An upright logic board at the rear of a terminal is held at its right edge by this bracket. Datum: the floor's upper face, the case's centre plane (x to the right), and the rear wall's outer face (y forwards).

- The floor has two 4.5 mm holes at x = 176, y = 37 and 52. Screws come from below.
- The board's front face is at y = 16.2, its right edge at x = 186. Its M3 fixing holes are at x = 177, 77 and 190 mm above the floor.
- Keep 5 mm clear in front of the board for soldered pins.
- The power supply begins at y = 75, and the cover's side is at x = 197 near the top.
- It carries half of a board that weighs under 1 kg, so 5 N.
- Board and bracket come out together for repair. They first move 14 mm forwards, which draws the board's switches out of the rear wall, and then lift.
- Dry indoor air; 3,000 a year.

Three faces from one piece of 1.52 mm steel DC01 do the job: a foot on the floor, a flange facing the board, and a web that joins them at x = 188. It is laser cut, folded and zinc plated.

The foot is 20 mm wide and 31 mm long and has holes for two pressed M4 nuts, so the screws can be driven from below while the bracket stays on the board. The flange, also 20 mm wide, runs from 20 to 200 mm above the floor and covers both fixing points. Its 4.2 mm holes take pressed M3 standoffs, 8 mm long through the sheet, which leave 6.5 mm in front of the board.

The load is small, so the web tapers from 37 mm, at 20 mm above the floor, to 12 mm at the top. The whole bracket ends at y = 60, 15 mm short of the supply, so it can move the 14 mm forwards with 1 mm to spare.

The part in CadQuery (millimetres):

```python
"""Right bracket.

The floor's upper face is at z = 14.9 and the rear wall's outer face at y = 338.
Here y runs towards the rear; x is as in the brief.
"""

from math import sqrt
import cadquery as cq

foot_h = 13
alu_t = 1.9
steel_t = 1.52
rear_y = 338
clinch_hole = {3: 4.2, 4: 5.4}
post_x, post_foot, post_ys, post_h = 188, 20, (286, 301), 215
board_t = 1.6
board_gap = 12.7  # from the rear wall's inner face to the board's back
board_hole_x, board_hole_zs, standoff_l = 177, (92, 205), 8
floor_z = foot_h + alu_t
board_y = rear_y - alu_t - board_gap - board_t
post_holes = [(post_x - post_foot / 2 - 2, y) for y in post_ys]
board_holes = [(board_hole_x, z) for z in board_hole_zs]


def flange(corner, direction, length):
    """A flange with its bend, of inside radius steel_t, running from the post's outer corner along direction."""
    r = 2 * steel_t
    outer, inner = r - r / sqrt(2), r - steel_t / sqrt(2)
    return (
        cq.Workplane(cq.Plane(origin=corner, xDir=(-1, 0, 0), normal=direction))
        .moveTo(0, r)
        .threePointArc((outer, outer), (r, 0))
        .lineTo(post_foot, 0)
        .lineTo(post_foot, steel_t)
        .lineTo(r, steel_t)
        .threePointArc((inner, inner), (steel_t, r))
        .close()
        .extrude(length)
    )


face_y, toe_y = board_y - standoff_l + steel_t, post_ys[0] - 8
ankle_y, knee_z = post_ys[1] + 8, floor_z + 20
bend = 2 * steel_t  # outside radius

web = (
    cq.Workplane("YZ", origin=(post_x, 0, 0))
    .polyline([
        (toe_y, floor_z + bend),
        (ankle_y, floor_z + bend),
        (ankle_y, knee_z),
        (face_y - bend, knee_z),
        (face_y - bend, post_h),
        (face_y - 12, post_h),
        (toe_y, knee_z),
    ])
    .close()
    .extrude(-steel_t)
)
foot = flange((post_x, toe_y, floor_z), (0, 1, 0), ankle_y - toe_y)
face = flange((post_x, face_y, knee_z), (0, 0, 1), post_h - knee_z)

foot_holes = (
    cq.Workplane("XY", origin=(0, 0, floor_z))
    .pushPoints(post_holes)
    .circle(clinch_hole[4] / 2)
    .extrude(3)
)
face_holes = (
    cq.Workplane("XZ", origin=(0, face_y, 0))
    .pushPoints(board_holes)
    .circle(clinch_hole[3] / 2)
    .extrude(3)
)

bracket = web.union(foot).union(face).cut(foot_holes).cut(face_holes)

result = bracket
```
